Links to a model's control surfaces hook into this double-sided servo arm, of which 20,000 are needed a year. They use 1.5 mm holes, at several distances on both sides, with the outermost at least 16 mm from the axis. The arm is built permanently onto an aluminium hub. From the arm's lower face, the hub's flange is 8.2 mm across and 2.3 mm high. It has 18 half-round flutes of 1 mm from 0.2 mm up and a 7 mm groove between 1.2 and 1.6 mm. A 7 mm ring continues to 2.8 mm, where the retaining screw's head ends flush. Below the arm the hub is 10 mm across. Stall torque is 2.84 N m either way, 0.9 N m lasting, and the arm works outdoors.

Moulding the arm round the hub fills the flutes and the groove, so torque and pull-off need no further fastening. PA6-GF30 gives the stiffness and strength at low weight.

It is a plain bar with round ends, 43.2 x 10.2 x 2.8 mm, parted at its underside. Holes at 7.4, 12.8 and 18.2 mm on each side give three lever lengths. The outermost sees 2,840 / 18.2 = 156 N at stall.

The narrow point is beside the flange, where 1 mm of nylon remains each side. About half the torque is still in the plastic at that section: 1,420 N mm over a section modulus of 23.3 mm³ is 61 MPa. I expect about 100 MPa at the flutes' corners, against a strength of 110, so this needs a stall test. At the lasting load the stress is a third of that.

The model, in build123d:

```python
"""Arm."""

from build123d import *

DRAFT = 0.6
TOOTH_BREAK = 0.1
ARM_L, ARM_W, ARM_T, ARM_TOP, ARM_EDGE_R = 43.2, 10.2, 2.8, 45.3, 0.3
ARM_HOLES, ARM_HOLE_D = (7.4, 12.8, 18.2), 1.5
ARM_Z = ARM_TOP - ARM_T
HUB_D, HUB_Z, HUB_RING_D = 10, 40, 7
HUB_H = ARM_TOP - HUB_Z
HUB_BODY_H = ARM_Z - HUB_Z
HUB_FLANGE_D, HUB_FLANGE_H, HUB_GROOVE_D, HUB_GROOVE_Z, HUB_GROOVE_H = 8.2, 2.3, 7, 3.7, 0.4  # the groove lies above the hub's socket for the servo's splined shaft
FLUTES, FLUTE_D, FLUTE_R, FLUTE_Z = 18, 1, 4.05, 2.7  # half round, so that their square flanks don't spread the arm's narrow sides
BASE = (Align.CENTER, Align.CENTER, Align.MIN)


def level(z):
    return Plane.XY.offset(z)


def turned(*profile):
    """A solid of revolution about Z, from its half section as (diameter, z)."""
    with BuildPart() as solid:
        with BuildSketch(Plane.XZ):
            Polygon(*[(d / 2, z) for d, z in profile], align=None)
        revolve(axis=Axis.Z)
    return solid.part


def hub_outside():
    """The hub without its bore: a round body, then a fluted and grooved flange that the arm is moulded round."""
    groove_top, flange_top = HUB_GROOVE_Z + HUB_GROOVE_H, HUB_BODY_H + HUB_FLANGE_H
    with BuildPart() as hub:
        add(turned((0, 0), (HUB_D - 2 * TOOTH_BREAK, 0), (HUB_D, TOOTH_BREAK), (HUB_D, HUB_BODY_H), (HUB_FLANGE_D, HUB_BODY_H), (HUB_FLANGE_D, HUB_GROOVE_Z),
                   (HUB_GROOVE_D, HUB_GROOVE_Z), (HUB_GROOVE_D, groove_top), (HUB_FLANGE_D, groove_top), (HUB_FLANGE_D, flange_top), (HUB_RING_D, flange_top), (HUB_RING_D, HUB_H), (0, HUB_H)))
        with BuildSketch(level(FLUTE_Z)):
            with PolarLocations(FLUTE_R, FLUTES):
                Circle(FLUTE_D / 2)
        extrude(amount=HUB_H - FLUTE_Z, mode=Mode.SUBTRACT)
    return hub.part


def arm_plate():
    with BuildPart() as arm:
        with BuildSketch():
            SlotOverall(ARM_L, ARM_W, rotation=90)
        extrude(amount=ARM_T, taper=DRAFT)
        fillet(arm.edges().group_by(Axis.Z)[-1], ARM_EDGE_R)
        with Locations(*[(0, way * r) for r in ARM_HOLES for way in (-1, 1)]):
            Cylinder(ARM_HOLE_D / 2, ARM_T, align=BASE, mode=Mode.SUBTRACT)
    return arm.part


plate, hub = arm_plate(), hub_outside()
with BuildPart() as arm:
    add(plate)
    with Locations((0, 0, -HUB_BODY_H)):
        add(hub, mode=Mode.SUBTRACT)

result = arm.part
```
